- Carries and drives one wheel of an indoor carrier.
- Datum: inner face of the inner bearing, outward positive; mm.
- Bearings: 20 x 42 x 12, at 0 to 12 and 52 to 64. Their outer rings are held; their inner rings turn with the axle.
- Then, all with 20 bores: a spacer to 70.5, a belt pulley to 90.5 and the wheel hub to 139. Pulley and hub have keyways for a 6 mm key.
- An end washer on the hub clamps this row against the outer bearing with an M8 screw.
- Loads: 540 N up at 134; 220 N sideways at the rim, radius 101.6; 22 N m peak torque; 460 N belt pull at 80.5.
- 400 a year; bearings are changed in service.

Wheel load and side push bend the axle by 540 x 0.076 + 220 x 0.102 = 63 N m at the outer bearing; belt pull and drive push bring it to 69. On 20 mm that is about 90 MPa, there and beside the keyway, turning with every revolution, so I use C45.

Between the bearings a 25 mm shoulder, 40 long, sets their distance. Their seats are 20.01 mm for a light press. Outboard the shaft drops to 19.98 mm, so that spacer, pulley and hub slip on by hand. It is turned with stock on the seats, then ground in one holding, which keeps them in line.

A grinding wheel can't reach into a sharp corner between seat and shoulder, and at the outer bearing such a notch can start a crack. So each seat has a relief groove beside the shoulder, 2.5 wide and 0.3 deep, with 0.6 radii and a gentle slope up to the seat. That leaves 19.4 mm there, still at about 90 MPa, and 9.5 mm of ground seat under each bearing.

One keyway, 63 mm long, serves pulley and hub, so the torque passes from one to the other through a single key.

The shaft ends at 138, 1 mm short of the washer's seat. The M8 screw therefore clamps the hub and not the axle's end. Its thread is 18 deep.

CAD program (FreeCAD, mm):

```python
"""Axle. Its inner end is the origin, 1 mm inward of the brief's datum.

AXLE_BEARING_Y, AXLE_KEY_Y and AXLE_END are measured from the carrier's middle plane; the brief's datum is at 188 there.
"""

import math

import FreeCAD as App
import Part
from FreeCAD import Vector

TRACK = 644
PLATE_T = 3
PLATE_Z = 36
HUB_RECESS = 34
AXLE_D, AXLE_SHOULDER, AXLE_THREAD, AXLE_BEARING = 20, 25, 18, (20, 42, 12)
AXLE_BEARING_Y = (188, 240)
SEAT_RELIEF = (2.5, 1.1, 0.3, 0.6)  # groove beside the shoulder, for the grinding wheel: width, length of its slope up to the seat, depth, radii
AXLE_KEY, AXLE_KEY_Y = (6, 63, 3.5, 2.8), 291.5  # DIN 6885: width, length, depth in shaft and in hub
AXLE_END = TRACK / 2 + PLATE_Z + PLATE_T - HUB_RECESS - 1
PITCH = {3: 0.5, 4: 0.7, 5: 0.8, 6: 1, 8: 1.25}
TAP_DRILL = {3: 2.5, 4: 3.3, 5: 4.2, 6: 5, 8: 6.8}
LEAD_IN = 0.5
PRESS = 0.02
SLIP = 0.02


def tapped(solid, places, size, depth):
    """Blind threads, drilled three pitches deeper."""
    down = Vector(0, 0, -1)
    for place in places:
        solid = solid.cut(Part.makeCylinder(size / 2, depth, Vector(*place), down))
        solid = solid.cut(Part.makeCylinder(TAP_DRILL[size] / 2, depth + 3 * PITCH[size], Vector(*place), down))
    return solid


def lathe_section(points, broken=(), edge=LEAD_IN, rounded=(), radius=0):
    """Half the section of a round piece from (diameter, z) corners; the corners numbered in broken are chamfered, those in rounded are filleted."""
    corners = [Vector(d / 2, 0, z) for d, z in points]
    edges = []
    last = corners[0]
    for k in range(1, len(corners)):
        point = corners[k]
        back = (corners[k - 1] - point).normalize()
        ahead = (corners[(k + 1) % len(corners)] - point).normalize()
        if k in broken:
            start, stop = point + back * edge, point + ahead * edge
            edges.append(Part.LineSegment(last, start).toShape())
            edges.append(Part.LineSegment(start, stop).toShape())
            last = stop
        elif k in rounded:
            half = back.getAngle(ahead) / 2
            reach = radius / math.tan(half)
            start, stop = point + back * reach, point + ahead * reach
            middle = point + (back + ahead).normalize() * (radius / math.sin(half) - radius)
            edges.append(Part.LineSegment(last, start).toShape())
            edges.append(Part.Arc(start, middle, stop).toShape())
            last = stop
        else:
            edges.append(Part.LineSegment(last, point).toShape())
            last = point
    edges.append(Part.LineSegment(last, corners[0]).toShape())
    return Part.Face(Part.Wire(edges))


def key_outline(shaft, key, middle):
    """A round-ended key's outline on the floor of its keyway, which faces +x."""
    x, r = shaft / 2 - key[2], key[0] / 2
    low, high = middle - key[1] / 2, middle + key[1] / 2
    a, b = Vector(x, -r, low + r), Vector(x, r, low + r)
    c, d = Vector(x, r, high - r), Vector(x, -r, high - r)
    return Part.Face(Part.Wire([
        Part.Arc(a, Vector(x, 0, low), b).toShape(),
        Part.LineSegment(b, c).toShape(),
        Part.Arc(c, Vector(x, 0, high), d).toShape(),
        Part.LineSegment(d, a).toShape(),
    ]))


base, width = AXLE_BEARING_Y[0] - 1, AXLE_BEARING[2]
seat, stub = AXLE_D + PRESS / 2, AXLE_D - SLIP
first, second, third, end = AXLE_BEARING_Y[0] + width - base, AXLE_BEARING_Y[1] - base, AXLE_BEARING_Y[1] + width - base, AXLE_END - base
relief, slope, depth, corner = SEAT_RELIEF
root = AXLE_D - 2 * depth
outline = [(0, 0), (seat, 0), (seat, first - relief), (root, first - relief + slope), (root, first), (AXLE_SHOULDER, first), (AXLE_SHOULDER, second),
           (root, second), (root, second + relief - slope), (seat, second + relief), (seat, third), (stub, third + 1), (stub, end), (0, end)]
section = lathe_section(outline, (1, 5, 6, 12), rounded=(3, 4, 7, 8), radius=corner)
axle = section.revolve(Vector(0, 0, 0), Vector(0, 0, 1), 360)
axle = axle.cut(key_outline(AXLE_D, AXLE_KEY, AXLE_KEY_Y - base).extrude(Vector(AXLE_KEY[0], 0, 0)))
axle = tapped(axle, [(0, 0, end)], 8, AXLE_THREAD)

result = axle
Part.show(result)
```
